A vehicle's swing arm turns on a ground sleeve, and this part anchors that sleeve in a sheet-metal leg 20 mm deep with 2 mm faces. From the leg's outer face, the sleeve's 20 mm spigot enters 12 mm with a press fit and its 35 mm flange lies on the surface; an M12 bolt runs through, with a 35 mm washer and a nut 18 mm across flats on the inner face. The bolt clamps with 46 to 57 kN, and the joint must not open under about 200 N m of tilting. The foot of the leg has a 40 mm radius round the bolt, and 300 are needed each year in wet outdoor use.

Clamping settles this part. The nut is narrower than the 20 mm seat behind it, so the floor between them must not shear out. A seat 13 mm deep clears the spigot's end by 1 mm and leaves a 7 mm floor: 57,000 / (π x 20 x 7) = 130 MPa, against about 205 MPa for S355 in shear.

The outside is 38 mm. After a 1.5 mm weld chamfer at each end, exactly 35 mm of flat face is left for the flange and the washer. That full ring keeps the joint closed up to 46 x (35² + 21²) / (8 x 35) = 274 N m.

It is turned from S355 bar, which welds readily to the leg's sheets, and its 20 mm length is that of the leg. The seat is bored to H7 only after welding, because the heat would pull a finished bore out of round. The bolt gets a 12.5 mm hole.

The part in build123d (millimetres):

```python
"""Leg pivot boss. The leg's inner face is z = 0; the seat opens in the outer face, at z = 20."""

from build123d import *

LEG_T = 20
PIVOT_BOSS_D = 38
WELD_CHAMFER = 1.5
PIVOT_BORE = 12.5
SPIGOT_D = 20
SPIGOT_SEAT_L = 13
EDGE = 0.5
UP = (Align.CENTER, Align.CENTER, Align.MIN)


def turned(*section):
    """A half section of (diameter, z) corners, revolved about z."""
    with BuildPart() as piece:
        with BuildSketch(Plane.XZ):
            with BuildLine():
                Polyline(*[(d / 2, z) for d, z in section], close=True)
            make_face()
        revolve(axis=Axis.Z)
    return piece.part


def chamfered_bore(d, length):
    return turned((0, 0), (d + 2 * EDGE, 0), (d, EDGE), (d, length - EDGE), (d + 2 * EDGE, length), (0, length))


def leg_boss(d, bore):
    """Welded in its chamfers, and dressed flush with the leg's faces."""
    with BuildPart() as boss:
        Cylinder(d / 2, LEG_T, align=UP)
        chamfer(boss.edges().filter_by(GeomType.CIRCLE), WELD_CHAMFER)
        add(chamfered_bore(bore, LEG_T), mode=Mode.SUBTRACT)
    return boss.part


floor = LEG_T - SPIGOT_SEAT_L
with BuildPart() as boss:
    add(leg_boss(PIVOT_BOSS_D, PIVOT_BORE))
    add(turned((0, floor), (SPIGOT_D, floor), (SPIGOT_D, LEG_T - EDGE), (SPIGOT_D + 2 * EDGE, LEG_T), (0, LEG_T)), mode=Mode.SUBTRACT)  # H7

result = boss.part
```
